Turning a switch box's handle must swing this part 20° to each side of the run's direction, and it in turn pushes a spring-loaded crank past dead centre, then lets the crank snap on alone. It is clamped inside a bail 120.5 mm from the box's middle by two M5 screws 16.5 mm from the hub's axis, toward door and busway at mid-swing; the handle's axis crosses that axis squarely in the middle plane and carries an 8 mm pin at 57 mm radius, reaching from 118 to 102 mm toward the line end and turning 42.7° each way. The crank's axis lies 46 mm toward the line end and 6 mm toward the door, and its 8 mm pin, at 20 mm radius and 89 to 105 mm from the middle, throws 45° to each side of the line through both axes; in a jam at OFF the handle's pin pushes with 496 N (160 N x 130 mm / 41.9 mm), and 2,000 greased units run indoors each year.

Handle and crank turn about crossed axes, so I bend one 3 mm strip of S700MC to reach both pins directly: flat at the hub, stepped 16.5 mm inward to the crank's pin, then turned square at 113 mm to face the handle's pin. That radius gives the swing: 57 sin 42.7° / 113 = sin 20°.

The handle's pin runs in an open slot 11.2 mm wide. Tilted 20°, the 3 mm flange leaves 11.2 cos 20° - 3 sin 20° = 9.5 mm for the 8 mm pin, so it can't jam.

The crank's pin lies in a window with 14° of free travel. From dead centre to its stop the pin moves 13.2° as seen from the hub, so the spring can finish the stroke even if the hand stands still; a window under 13.2° would make it drag the handle along. The window runs from 57 to 72 mm radius, because the pin's distance from the hub changes as the crank turns.

The jam at OFF sets the arm's steel and width. The handle's pin then pushes 102.5 - 41.9 = 60.6 mm inside the arm's plane: 496 cos 20° = 466 N twists the arm beside the window, where 17 + 17 = 34 mm of the strip are left, as at the arm's neck, to 3 x 466 x 60.6 / (34 x 3²) = 277 MPa of shear, and 496 sin 20° = 170 N bends it to 170 x 60.6 / 51 = 202 MPa. Together that is √(202² + 3 x 277²) = 520 MPa. S355 yields at 355, so a fork of it would stay twisted; S700MC yields at 700, and its bends need 4.5 mm inside radius, one and a half thicknesses, so as not to crack. The arm's door edge bulges out beside the window for the same load: 7 mm less would leave 27 mm of steel and 656 MPa, too close to 700. The bulge starts 17 mm nearer the hub than the window does, so that the window's inner corner keeps 17 mm of steel too.

The model, in build123d:

```python
"""Fork."""

from math import atan2, cos, degrees, radians, sin
from build123d import *

def polar(r, angle, centre=(0, 0)):
    return centre[0] + r * cos(radians(angle)), centre[1] + r * sin(radians(angle))


LEVER_T = 3
SIDES = (-1, 1)
AXIS_Y = 120
HUB_X = -50
HUB_SCREW_R = 16.5
HUB_SCREW_ANGLE = {-1: 23, 1: 70}
BAIL_Z = 120.5
FORK_R = 113
FORK_Z = 102.5
ARM_R = 57
SWING = 20  # half the bail's travel
CRANK = (-96, 126)
LOST_MOTION = 14
PIN_D = 8
DRIVEN_ANGLE = degrees(atan2(CRANK[1] - AXIS_Y, CRANK[0] - HUB_X))
X, Y, Z = Vector(1, 0, 0), Vector(0, 1, 0), Vector(0, 0, 1)
CUT, KEEP = Mode.SUBTRACT, Mode.INTERSECT


def outline(*corners, mode=Mode.ADD):
    """A polygon of corners (u, v) or (u, v, radius)."""
    face = Face(Wire.make_polygon([c[:2] for c in corners]))
    for u, v, r in (c for c in corners if len(c) > 2 and c[2]):
        face = face.fillet_2d(r, [face.vertices().sort_by_distance((u, v, 0))[0]])
    add(face, mode=mode)


def discs(d, *centres, mode=Mode.ADD):
    with Locations(*centres):
        Circle(d / 2, mode=mode)


def slot(w, a, b, mode=Mode.ADD):
    SlotCenterPoint((Vector(a) + Vector(b)) / 2, b, w, mode=mode)


def strip(t, r, *path):
    """The section of sheet t thick along a middle line, bent to r inside, or to a corner's own third number."""
    ways = [(Vector(b[:2]) - Vector(a[:2])).normalized() for a, b in zip(path, path[1:])]
    faces = {1: [], -1: []}
    for corner, a, b in zip(path, ways[:1] + ways, ways + ways[-1:]):
        for side, row in faces.items():
            p = Vector(corner[:2]) + Z.cross(a + b) * (side * t / 2 / (1 + a.dot(b)))
            row.append((p.X, p.Y, 0 if a == b else (*corner, r)[2] + t * (a.cross(b).Z * side < 0)))
    outline(*faces[1], *faces[-1][::-1])


def hub_screws(side, turn=0):
    return [polar(s * HUB_SCREW_R, HUB_SCREW_ANGLE[side] + turn) for s in SIDES]


z = BAIL_Z - LEVER_T / 2
flanks = [(DRIVEN_ANGLE + s * LOST_MOTION / 2, s) for s in SIDES]
with BuildPart() as fork:  # it joins handle and crank directly, so that no switching force crosses the bail
    with BuildSketch(Plane.XZ.offset(24)):  # S700MC, bent to 1.5 thicknesses inside
        strip(LEVER_T, 1.5 * LEVER_T, (20, z), (-27, z), (-43, FORK_Z), (-FORK_R, FORK_Z), (-FORK_R, ARM_R - 21))
    extrude(amount=63, dir=Y)  # from y = -24 to 39
    with BuildSketch(Plane.XY):
        outline((-FORK_R - 5, -13), (-100, -13), (-55, -24), (20, -24, 10), (20, 24, 10), (-37, 24), (-50, 38, 5), (-75, 38, 5),
                (-100, 21), (-FORK_R - 5, 21))
        discs(5.2, *hub_screws(1, SWING), mode=CUT)
        outline(*((*polar(r, a, polar(s * PIN_D / 2, a + 90)), 2) for a, s in flanks for r in (57, 72)[::-s]), mode=CUT)
    extrude(amount=200, dir=Z, mode=KEEP)
    with BuildSketch(Plane.YZ):
        slot(11.2, (0, ARM_R + 1), (0, ARM_R - 26))
    extrude(amount=200, dir=-X, mode=CUT)

result = fork.part
```
